- The output of a robot wrist joint. It drives the next link and lets strain gauges read the torque: 21 Nm rated, 37 Nm peak. A tilting moment of about 12 Nm must pass too.
- Datum: the joint housing's front face.
- Behind, at 4 mm: a bearing ring, 42 mm across, with a 13 mm bore and four M4 threads on a 32 mm circle, the first at 0°.
- In front, at 1 mm: the rim of the next link's socket, 66 mm bore, 10 mm deep. Six radial M3 countersunk screws enter 5 mm below the rim, from 30°, and a 4 mm pin 6 mm below it, at 0°.
- A rubber lip seal stands between 1 and 4.5 mm, and its lip runs on a 64 mm track at about 3 mm; the housing's mouth is 72 mm.
- Wires pass through a centre hole of 7.9 mm.
- Damp surroundings; 60 a year.

To measure torque, something has to bend by a known amount. Eight spokes join the bolted centre to the rim, each 2 mm wide, 4 mm high and 6.25 mm long. At 21 Nm each carries 109 N. One millimetre from a spoke's middle, where a gauge fits, that gives 109 × 1.0 / 2.67 = 41 MPa, a clear signal. At the 37 Nm peak, where the 1.7 mm root radius runs out, 1.59 mm from the middle, it is about 114 MPa. 7075-T6 has ample reserve for that and for the tilting moment.

The rim carries a 65.92 mm spigot with 5 mm of wall for the M3 threads, and a slot that fits the pin, so the link goes on one way only. A 71.6 mm collar shields the seal. A 12.96 mm pilot centres the flange in the bearing.

It is turned, then the spokes are milled. Hard anodising keeps the lip from wearing the track; the spokes are masked, because gauges bond to bare metal.

The part in CadQuery (millimetres):

```python
"""Small output flange."""

import cadquery as cq

FIT = 0.04
SOCKET_PLAY = 0.08
LEAD_IN = 0.5
CLEARANCE = {2.5: 2.9, 3: 3.4, 4: 4.5, 5: 5.5, 6: 6.6, 8: 9, 10: 11}
GAP = 1  # between a housing's front face and the link that it drives
SPOKES = 8
FLANGE_PILOT = 5

# Diameters, and heights along the joint's axis.
socket, socket_h = 66, 10
socket_screw = (3, 8, 6)
socket_pin = (4, 8, 6)
mouth = 72
seal = (64, 1, 4.5)
dish = 56
spokes = (42, 54.5, 2, 1.7, 45)
ring_z = (4, 8, 15)
ring_bore = 13
out_bolts = (32, 4, 4, 12)
tube_stock = (11.112, 1.6)

tube_bore = tube_stock[0] - 2 * tube_stock[1]
tube_way = round(tube_bore, 1)
collar_end = seal[1] - 0.5  # the back of the output flange's collar, which shields the lip seal

# Half section of (radius, height)
spigot, collar, pilot, end = (socket - SOCKET_PLAY) / 2, mouth / 2 - 0.2, (ring_bore - FIT) / 2, 0.5 - GAP - socket_h
track, back, way = seal[0] / 2, ring_z[0], tube_way / 2
top = back + FLANGE_PILOT
output_flange_section = [
    (dish / 2, end + LEAD_IN), (dish / 2 + LEAD_IN, end),
    (spigot - LEAD_IN, end), (spigot, end + LEAD_IN),
    (spigot, -GAP), (collar, -GAP),
    (collar, collar_end - 0.3), (collar - 0.3, collar_end),
    (track, collar_end),
    (track, back - LEAD_IN), (track - LEAD_IN, back),
    (pilot, back),
    (pilot, top - 0.3), (pilot - 0.3, top),
    (way + 0.3, top), (way, top - 0.3),
    (way, LEAD_IN), (way + LEAD_IN, 0),
    (dish / 2, 0),
]
part = cq.Workplane("XZ").polyline(output_flange_section).close().revolve(360, (0, 0, 0), (0, 1, 0))

# Spoke windows
inner, outer, width, root, first = spokes
bars = cq.Workplane("XY").polarArray(outer / 2, first, 360, SPOKES).rect(outer - inner + 2, width).extrude(back)
spoke_windows = (
    cq.Workplane("XY")
    .circle(outer / 2)
    .circle(inner / 2)
    .extrude(back)
    .cut(bars)
    .edges("|Z")
    .fillet(root)
)
part = part.cut(spoke_windows)

# The slot in the spigot's end that takes the dowel, so that a link goes on one way only
slot_width = socket_pin[0] + FIT
slot_z = 0.5 - socket_pin[2]  # the middle of its round end under the shoulder
pin_slot = (
    cq.Workplane("YZ", origin=(dish / 2 - 0.5, 0, -GAP))
    .center(0, slot_z - socket_h / 2)
    .slot2D(slot_width + socket_h, slot_width, 90)
    .extrude((socket - dish) / 2 + 1)
)
part = part.cut(pin_slot)

# Bolt holes
output_flange_holes = (
    cq.Workplane("XY")
    .polarArray(out_bolts[0] / 2, 0, 360, out_bolts[1])
    .circle(CLEARANCE[out_bolts[2]] / 2)
    .extrude(back)
)
part = part.cut(output_flange_holes)

# The threads of the spigot
spigot_hole = (
    cq.Workplane("YZ", origin=(dish / 2 - 1, 0, -GAP - socket_h / 2))
    .circle(socket_screw[0] / 2)
    .extrude((socket - dish) / 2 + 2)
)
count = socket_screw[2]
for k in range(count):
    part = part.cut(spigot_hole.rotate((0, 0, 0), (0, 0, 1), (k + 0.5) * 360 / count))

result = part
```
